When a helicopter drone stands on the ground, its lower rotor and hollow shaft must not sink through their bearings. This collar holds them up.

- The shaft is upright, 24.95 mm in diameter, and must not be cut or grooved here.
- The collar rests on a ball bearing's inner ring, 25 mm bore and 28.6 mm outside. The outer ring and the housing round it are level with the inner ring and stand still.
- A sliding sleeve comes down to 7 mm above the bearing. From 5 mm up, a ring with a 35 mm bore surrounds the space.
- Load: 100 N downward in a hard landing. In flight the rotor lifts and the collar is idle.
- It turns with the shaft at 1,450 rpm.
- The fitters must be able to take it off.
- Quantity: five a year.

With 7 mm of height and no groove allowed, I use a plain ring with two M3 set screws that grip the shaft from opposite sides. Each holds 50 N in the hard landing, and two opposite screws keep the ring balanced at 1,450 rpm.

The collar is 6 mm high, which leaves 1 mm under the sleeve. At 32 mm diameter it clears the 35 mm ring by 1.5 mm all round. The wall is 3.5 mm, and all of it is thread for the screws; that is why I choose 7075-T6 over a softer aluminium.

The lowest 0.5 mm is turned down to 28.5 mm. Only this step touches the bearing, and it stays within the inner ring, so the rest turns 0.5 mm clear of the outer ring and housing. The screws sit 3.2 mm up, near mid-height. Ring, step and bore are turned from bar, and the threads follow in a jig.

CAD program (CadQuery, mm):

```python
"""Mast collar. Stands on the case's upper bearing and carries the lower rotor at rest."""

import cadquery as cq

OUTER_D = 25
BORE_R = OUTER_D / 2

# Corners (r, z) of the turned piece, its edges chamfered.
MAST_COLLAR = [
    (BORE_R + 0.3, 0),
    (14.083, 0),
    (14.25, 0.167),
    (14.25, 0.5),
    (15.7, 0.5),
    (16, 0.8),
    (16, 5.7),
    (15.7, 6),
    (BORE_R + 0.3, 6),
    (BORE_R, 5.7),
    (BORE_R, 0.3),
]

cross_drill = cq.Workplane("XZ", origin=(0, 0, 3.2)).circle(3 / 2).extrude(32 / 2, both=True)

result = (
    cq.Workplane("XZ")
    .polyline(MAST_COLLAR)
    .close()
    .revolve(360, (0, 0, 0), (0, 1, 0))
    .cut(cross_drill)
)
```
